The drive wheel of a quiet camera dolly is turned through one gear stage, of which this is the larger wheel. It meshes with a nylon pinion of 18 teeth, module 0.5 and 4.8 mm face, at 15.75 mm centres, and must slow it 2.5 times while it passes 0.2 N m at most. It sits on the knurled 5.5 mm end of a steel shaft, against a 6 mm shoulder that lies 1.2 mm from a fixed bush; between bush and motor there is 9 mm, but only 7.5 mm at the motor's boss round the pinion's shaft, which reaches to 11.25 mm from the gear's axis. The pinion's teeth end level with the shoulder. The shaft slides up to 1.2 mm toward the bush and 1.5 mm away, and the gear must stop it at the bush. Make 10,000 a year, to run with little or no grease.

Ratio and centres give 45 teeth of module 0.5. Acetal runs quietly against nylon without much grease, and moulding gives finished teeth.

The face is 4.8 mm wide, like the pinion's. With 1.2 and 1.5 mm of slide it takes up all of the 7.5 mm at the motor's boss. That is a miss: slid fully away from the bush, the turning teeth touch the boss, and nothing is left for tolerances. Rim and teeth must be cut back 0.3 mm on the motor's side, to 4.5 mm; slid to the bush, 4.5 − 1.2 = 3.3 mm of them then meshes. With the shaft slid 1.5 mm away from the bush, 3.3 mm still meshes. The tooth force is 0.2 N m / 11.25 mm = 18 N, so the root then sees 18 / (3.3 × 0.5 × 0.4) = 27 MPa, well under acetal's strength.

The bore is 0.08 mm under the shaft's 5.5 mm, so the knurl bites as the gear is pressed up to the shoulder, with a lead-in on that side. The gear's flat hub face is then what meets the bush. Recesses 1.5 mm deep in both faces leave a 1.8 mm web, so that rim and hub cool evenly. The mould fills from the middle, which leaves no weld line across the press fit.

CAD program (build123d, mm):

```python
"""Gear. Pressed onto the output shaft's knurl, up to its shoulder. With the drive wheel off, it stops the shaft against the bush.
z = 0 is the face toward the motor; the face at z = 4.8 lies against the shoulder, toward the bush"""

import math
from build123d import *

MODULE = 0.5
GEAR_TEETH = 45
BACKLASH = 0.1
GEAR_W = 4.8
GEAR_SEAT_D = 5.5
GEAR_GRIP = 0.08
BASE = (Align.CENTER, Align.CENTER, Align.MIN)
TOP = (Align.CENTER, Align.CENTER, Align.MAX)


def polar(radius, degrees):
    return Vector(radius, 0).rotate(Axis.Z, degrees)


def outline(plane, *corners):
    """A closed outline on a plane through corners (u, v), or (u, v, radius) where one is rounded."""
    with BuildSketch(plane) as sketch:
        Polygon(*[corner[:2] for corner in corners], align=None)
        for u, v, *radius in corners:
            if radius:
                fillet(sketch.vertices().sort_by_distance((u, v, 0))[0], *radius)
    return sketch.sketch


def teeth_outline(teeth):
    """An involute spur gear's section, with a tooth on +x."""
    pitch = MODULE * teeth / 2
    base, tip, root = pitch * math.cos(math.radians(20)), pitch + MODULE, pitch - 1.25 * MODULE

    def involute(r):
        angle = math.acos(min(base / r, 1))
        return math.tan(angle) - angle

    def half(r):
        return math.degrees((math.pi * MODULE - BACKLASH) / (4 * pitch) + involute(pitch) - involute(r))

    start = max(base, root)
    with BuildSketch() as sketch:
        with BuildLine():
            for middle in (360 * k / teeth for k in range(teeth)):
                for side in (-1, 1):
                    ThreePointArc(*[polar(r, middle + side * half(r)) for r in (start, pitch, tip)])
                    if root < base:
                        Line(polar(root, middle + side * half(base)), polar(base, middle + side * half(base)))
                Line(polar(tip, middle - half(tip)), polar(tip, middle + half(tip)))
                Line(polar(root, middle + half(start)), polar(root, middle + 360 / teeth - half(start)))
        make_face()
    return sketch.sketch


with BuildPart() as gear:
    extrude(teeth_outline(GEAR_TEETH), GEAR_W)
    for face, floor in ((0, 1.5), (GEAR_W, GEAR_W - 1.5)):
        revolve(outline(Plane.XZ, (4.8, face), (9, face), (8.8, floor), (5, floor)), Axis.Z, mode=Mode.SUBTRACT)
    Cylinder((GEAR_SEAT_D - GEAR_GRIP) / 2, GEAR_W, align=BASE, mode=Mode.SUBTRACT)
    with Locations((0, 0, GEAR_W)):
        Cone(GEAR_SEAT_D / 2 - 0.1, GEAR_SEAT_D / 2 + 0.1, 0.4, align=TOP, mode=Mode.SUBTRACT)

result = gear.part
```
